This member joins the two hip corner blocks behind the wearer of a powered exoskeleton. Measure from its middle.

- **Corner blocks:** each has a spigot 16.7 deep, 36.7 high and 36 long. Their shoulders stand at ±165 mm. M5 threads in the spigots face the rear, at ±135 (11 above mid-height) and ±148 (11 below). It must also be possible to set each block 10 mm further out.
- **Battery case behind, back pad in front:** their seats are 20 mm apart. Four M4 screws in 7 mm sleeves pass between them at ±58, 9 above and below mid-height. The pad's feet leave a notch 40.6 mm high.
- **Cables:** a bundle enters at the middle, from a 22 mm opening in the case, and runs to both ends.

The hips twist it against each other with 43 N m, or about 110 if a drive hits its stop. Sweat and splashes reach it. We need 150 a year.

The load is torsion and the cables need a way through, so a closed tube does both jobs. Drawn 6063 box section, 20 × 40 with 1.5 mm walls, leaves 0.15 mm round the spigots and fills the 20 mm between case and pad. At 110 N m the shear is 110,000 / (2 × 18.5 × 38.5 × 1.5) ≈ 51 MPa, under half of what the alloy bears in shear. At a small hole's edge it can reach four times that, near yield, so that case is to be tested. The cable hole is smaller than the case's opening: 22 mm would leave 18 mm of its wall, with a mean shear of 51 × 38.5 / 18 ≈ 109 MPa, about where 6063-T6 yields in shear. A hole of 14 mm brings this to 51 × 38.5 / 26 ≈ 76 MPa and still passes the eight leads, a bundle some 8 mm thick. Its edge can see more than the fourfold stress of a small hole, so the test must cover it too.

It is sawn to 330 mm, drilled in a jig and anodised. No milling is needed.

The rear wall has two sets of 5.5 mm holes at each end, 10 mm apart, so the hip width is set by choosing a set. The four 7.2 mm holes go through both walls. The sleeves stand in them and take the M4 clamping force, so the thin walls aren't crushed. The cable hole goes through the rear wall only. At 14 mm it leaves 13 mm above and below it, where 22 mm would leave 9. Its bare edge would chafe the leads, so it takes a rubber grommet with a 10 mm bore, whose rim, up to 20 mm across, lies in the case's opening.

The model, in CadQuery:

```python
"""Rear bridge.

X to the wearer's left, Y to the rear, Z up, from the middle of the hip axis.
The bridge's own middle lies at (0, 118, 90).
"""

import cadquery as cq

LEFT, RIGHT = 1, -1
CLEAR = {2: 2.4, 2.5: 2.9, 3: 3.4, 4: 4.5, 5: 5.5}


def grid(xs, ys):
    return [(x, y) for x in xs for y in ys]


BLOCK_X = 186
BLOCK_Z = 90
BLOCK_W = 42
BRIDGE_Y = 118
BRIDGE_SIZE = (20, 40)
BRIDGE_WALL = 1.5
BRIDGE_SCREWS = [(135, 11), (148, -11)]
BRIDGE_HALF = BLOCK_X - BLOCK_W / 2
SLEEVE_D = 7
CASE_Y = BRIDGE_Y + BRIDGE_SIZE[0] / 2
CASE_SCREWS = grid((-58, 58), (BLOCK_Z - 9, BLOCK_Z + 9))


def drill(places, d, depth):
    """Drills for places (x, z) on the rear wall, going in from the rear."""
    return cq.Workplane("XZ", origin=(0, CASE_Y, 0)).pushPoints(places).circle(d / 2).extrude(depth)


deep, high = BRIDGE_SIZE
bridge_screws = [
    (side * (x + wider), BLOCK_Z + z)
    for side in (LEFT, RIGHT)
    for wider in (0, 10)  # the second holes set the hips 20 wider
    for x, z in BRIDGE_SCREWS
]

bridge = (
    cq.Workplane("YZ", origin=(0, BRIDGE_Y, BLOCK_Z))
    .rect(deep, high)
    .rect(deep - 2 * BRIDGE_WALL, high - 2 * BRIDGE_WALL)
    .extrude(BRIDGE_HALF, both=True)
    .cut(drill(bridge_screws, CLEAR[5], BRIDGE_WALL))
    .cut(drill(CASE_SCREWS, SLEEVE_D + 0.2, deep))
    .cut(drill([(0, BLOCK_Z)], 14, BRIDGE_WALL))  # for the cables, in a grommet of 10 mm bore
)

result = bridge
```
